This part is the base of a five-inch racing quadcopter; arms, electronics and nose are screwed to it. Datum: centre of the four rotors, x to the left, y to the rear, in mm.

- M3 screws from below: boards (±15.25, ±15.25), arms (±23.25, ±23.25), posts (±12.5, ±28.3) and (±12.5, 81), camera cage (±14.3, -68.5), video transmitter on a 30.5 square about (0, 55.3).
- M2 screws: buzzer (±5, -42.2), which sounds through the base at (0, -36).
- Other boards must fit too: 20 squares about (0, 0) and (0, 55.3), and a 25.5 square about (0, 55.3).
- Four 5 mm arms lie on it under a 2.5 mm clamp plate. Each rotor, at (±86.5, ±86.5), lifts with 16 N.
- Outdoor use with hard landings. Low mass and low cost matter.
- 5,000 a year.

All interfaces are holes in one plane, so a flat plate routed from sheet does the job. The sheet is woven carbon fibre in epoxy. Phenolic laminate would be cheaper, but it is too weak for the hard landings.

The plate is 2.5 mm thick. Its mid-plane lies 7.5 mm below the clamp plate's, so two rotors on one side put 2 x 16 x 86.5 / 7.5 = 370 N into it. Over at least 25 mm of net width that is under 6 MPa.

A landing loads it far more. With its battery the quadcopter weighs 0.65 kg. A flat fall of 1 m, stopped within 10 mm by the springing arms, peaks at twice the mean force, 2 x 0.65 x 9.81 x 100 = 1280 N. That is 640 N on the two arms of each side, 20 times their rotors' lift. That makes nearly 120 MPa in the plate, and phenolic laminate breaks at about 80 MPa. The carbon laminate bears about 500 MPa along its fibres, four times the load, so these run along x and y.

The outline follows the screws. Lobes of 7.3 mm radius leave 5.7 mm of material round each arm screw. Beside the transmitter the edge widens to 18.2 mm only at the screws, where 1.35 mm remains outside the holes. Between these holes and those of the 25.5 square, 0.9 mm remains.

Holes are 3.2 mm for M3 and 2.2 mm for M2, with 2.0 mm for the 25.5 square. The buzzer gets a 7.6 mm opening. Vents take out mass between the holes, and their corners of 1.1 mm or more let a 2 mm cutter pass.

CAD program (CadQuery, mm):

```python
"""Bottom plate, routed from woven carbon fibre in epoxy, its fibres along x and y."""

import math
import cadquery as cq

PLATE_T = 2.5
M3_CLEAR = 3.2
M2_CLEAR = 2.2
QUARTERS = [(1, -1), (-1, -1), (-1, 1), (1, 1)]  # front left, front right, rear right, rear left
STACK, MINI_STACK, WHOOP_STACK = 30.5 / 2, 20 / 2, 25.5 / 2  # the three standard board patterns
ARM_SCREW = 23.25
POST_X, POST_Y, TAIL_POST_Y = 12.5, 28.3, 81
BAY_Y = 55.3
CAGE_SCREW_X = 14.3
CAGE_FOOT_Y = -68.5
BUZZER_Y, BUZZER_HOLE, BUZZER_SCREW = -36, 7.6, (5, -42.2)
LOBE_R, WAIST_R = 7.3, 18
LOBE_Y = ARM_SCREW + LOBE_R
WAIST_X = LOBE_R * math.sqrt(2)
LOBE = (LOBE_Y + WAIST_X, LOBE_Y, LOBE_R)
WAIST = [(LOBE[0], -LOBE_Y, LOBE_R), (WAIST_X, 0, WAIST_R), LOBE]
NOSE_X, SPINE_X, TAIL_X, TAIL_Y = 17.4, 16.4, 16.7, 86.5
NOSE_HALF = [(0, -76, 4), (9, -73.7, 8), (NOSE_X, -75, 3)]
BOTTOM_HALF = [*NOSE_HALF, (NOSE_X, -58, 8), (SPINE_X, -54, 8), (SPINE_X, -LOBE_Y, 1.5), *WAIST, (SPINE_X, LOBE_Y, 1.5), (SPINE_X, 35.5, 3),
               (18.2, 38, 3), (18.2, 42.5, 3), (14.6, 46, 3), (14.6, 64.5, 3), (18.2, 68, 3), (18.2, 73, 2), (TAIL_X, 74.8, 2), (TAIL_X, TAIL_Y, 3)]
KEYHOLE_HALF = [(4.4, -52.2, 4.3), (4.4, -59.8, 1.2), (7.6, -60, 1.2), (7.6, -63, 1.4)]
BOTTOM_VENTS = [[(1.6, -25.3, 1.1), (4.5, -27.2, 1.1), (4.5, -20.2, 1.1), (1.6, -18.2, 1.1)],
                [(1.8, 35.2, 1.2), (7, 37.6, 1.2), (7, 43.5, 1.2), (1.8, 41.1, 1.2)],
                [(1.8, 47.1, 1.2), (7, 49.5, 1.2), (7, 62.9, 1.2), (1.8, 60.5, 1.2)]]
GILLS, GILL_L, GILL_W = [(4.4, -48.7, -27), (4.4, 72.4, 27)], 6.2, 2.2  # x, y, angle
CENTRE_VENTS = [(-2.1, -2.7, 5.8, 2.6), (-2.1, 1.2, 5.8, 2.6), (3.7, -2.2, 3.4, 8.8), (3.7, 5, 3.4, 3)]  # x, y, width, length


def both_sides(half):
    """A half outline and its mirror image."""
    return [*half, *((-x, *rest) for x, *rest in reversed(half) if x)]


def pair(x, y):
    return [(x, y), (-x, y)]


def four(x, y, centre_y=0):
    return [(i * x, centre_y + j * y) for i, j in QUARTERS]


def outline(corners):
    """A closed wire of straight edges and corner radii."""
    wire = cq.Workplane("XY")
    points = [cq.Vector(x, y) for x, y, _ in corners]
    for i, (_, _, r) in enumerate(corners):
        corner = points[i]
        back = (points[i - 1] - corner).normalized()
        ahead = (points[(i + 1) % len(points)] - corner).normalized()
        half_angle = back.getAngle(ahead) / 2
        setback = r / math.tan(half_angle)
        start = corner + back * setback
        middle = corner + (back + ahead).normalized() * (r / math.sin(half_angle) - r)
        end = corner + ahead * setback
        wire = wire.lineTo(start.x, start.y) if i else wire.moveTo(start.x, start.y)
        wire = wire.threePointArc((middle.x, middle.y), (end.x, end.y))
    return wire.close()


POSTS = four(POST_X, POST_Y)
TAIL_POSTS = pair(POST_X, TAIL_POST_Y)
PRESS_NUTS = four(STACK, STACK) + four(ARM_SCREW, ARM_SCREW)
BOTTOM_HOLES = {M3_CLEAR: PRESS_NUTS + POSTS + TAIL_POSTS + four(STACK, STACK, BAY_Y) + pair(CAGE_SCREW_X, CAGE_FOOT_Y),
                M2_CLEAR: four(MINI_STACK, MINI_STACK) + four(MINI_STACK, MINI_STACK, BAY_Y) + pair(*BUZZER_SCREW),
                2: four(WHOOP_STACK, WHOOP_STACK, BAY_Y)}


def make_bottom_plate():
    plate = outline(both_sides(BOTTOM_HALF)).extrude(PLATE_T)
    plate = plate.cut(outline(both_sides(KEYHOLE_HALF)).extrude(PLATE_T))

    side_vents = [outline(vent).extrude(PLATE_T) for vent in BOTTOM_VENTS]
    for x, y, angle in GILLS:
        side_vents.append(cq.Workplane("XY").moveTo(x, y).slot2D(GILL_L, GILL_W, angle).extrude(PLATE_T))
    for vent in side_vents:
        plate = plate.cut(vent).cut(vent.mirror("YZ"))

    for x, y, width, length in CENTRE_VENTS:
        vent = cq.Workplane("XY").moveTo(x, y).rect(width, length).extrude(PLATE_T)
        plate = plate.cut(vent.edges("|Z").fillet(GILL_W / 2))

    holes = {BUZZER_HOLE: [(0, BUZZER_Y)], **BOTTOM_HOLES}
    for d, places in holes.items():
        plate = plate.cut(cq.Workplane("XY").pushPoints(places).circle(d / 2).extrude(PLATE_T))
    return plate


result = make_bottom_plate()
```
